When a pool robot is lifted out, its dirt bin must drain through a meshed gate in each end wall. While the pump runs, suction inside must keep that way closed. This piece is the valve on the gate's outer face.

Measured down from the gate's screw line:
- four openings in a row, 27 × 12 mm at 30 mm pitch, between 9.5 and 21.5;
- the tray's floor at 24;
- two screws at 45 mm either side of the middle, inside collars 6.4 mm across.

A strip clamps the valve over 5 mm above and below the screw line, and closes to a gap of 1.25 mm. The valve must swing about 30 degrees under some 30 mm of water. It hangs in chlorinated water; 60,000 a year.

Thirty millimetres of water is only 0.3 kPa, so a separate hinge with friction is a poor choice. A flat piece of rubber can be valve, seal and hinge at once. EPDM bears chlorine, and a steel-rule die cuts the shape from 1.5 mm sheet in one stroke.

The flap is 130 × 30.5 mm. It laps the openings by 6.5 mm at the ends and 2 mm below, and it stops 0.5 mm above the floor so that it swings freely.

Just below the clamping strip, three slots 3 mm wide take away most of the bending line. Only 34 of the 130 mm remain, which makes a limp hinge if the rubber is soft. On the openings' 1,296 mm², 0.3 kPa gives 0.39 N, centred 9 mm below the bending line: 3.5 N·mm. A hinge 34 mm wide, 1.5 mm thick and 3 mm long then bends about 37 degrees in EPDM of 40 Shore A (some 1.7 MPa), but only about 17 in the common 60 Shore A (some 3.6 MPa). So the sheet must be ordered in 40 Shore A. The slots end 1.5 mm above the openings, so they don't leak into them. The two holes are 6.5 mm across and slip over the collars. The clamp squeezes the sheet from 1.5 to 1.25 mm, enough to hold it without bulging the hinge.

The part in build123d (millimetres):

```python
"""Drain flap."""

from build123d import *

DRAIN_FLAP = (130, 30.5)
DOOR_T = 1.5
DOOR_SCREW_X = 45
DOOR_EDGE, DOOR_ROOT = 7, 6.5  # from its screws to its fixed edge and to where it bends
DOOR_SLOTS, DOOR_SLOT_W = [(-62, -52), (-38, 38), (52, 62)], 3  # they leave it a limp hinge
SPIGOT_D = 6.4


def pair(offset):
    return [(offset, 0), (-offset, 0)]


size = DRAIN_FLAP

with BuildPart() as flap:
    with BuildSketch():
        with Locations((0, size[1] / 2 - DOOR_EDGE)):
            RectangleRounded(*size, 4)
        with Locations(pair(DOOR_SCREW_X)):
            Circle(SPIGOT_D / 2 + 0.05, mode=Mode.SUBTRACT)
        for x0, x1 in DOOR_SLOTS:
            with Locations(((x0 + x1) / 2, DOOR_ROOT)):
                SlotOverall(x1 - x0, DOOR_SLOT_W, mode=Mode.SUBTRACT)
    extrude(amount=DOOR_T)

result = flap.part
```
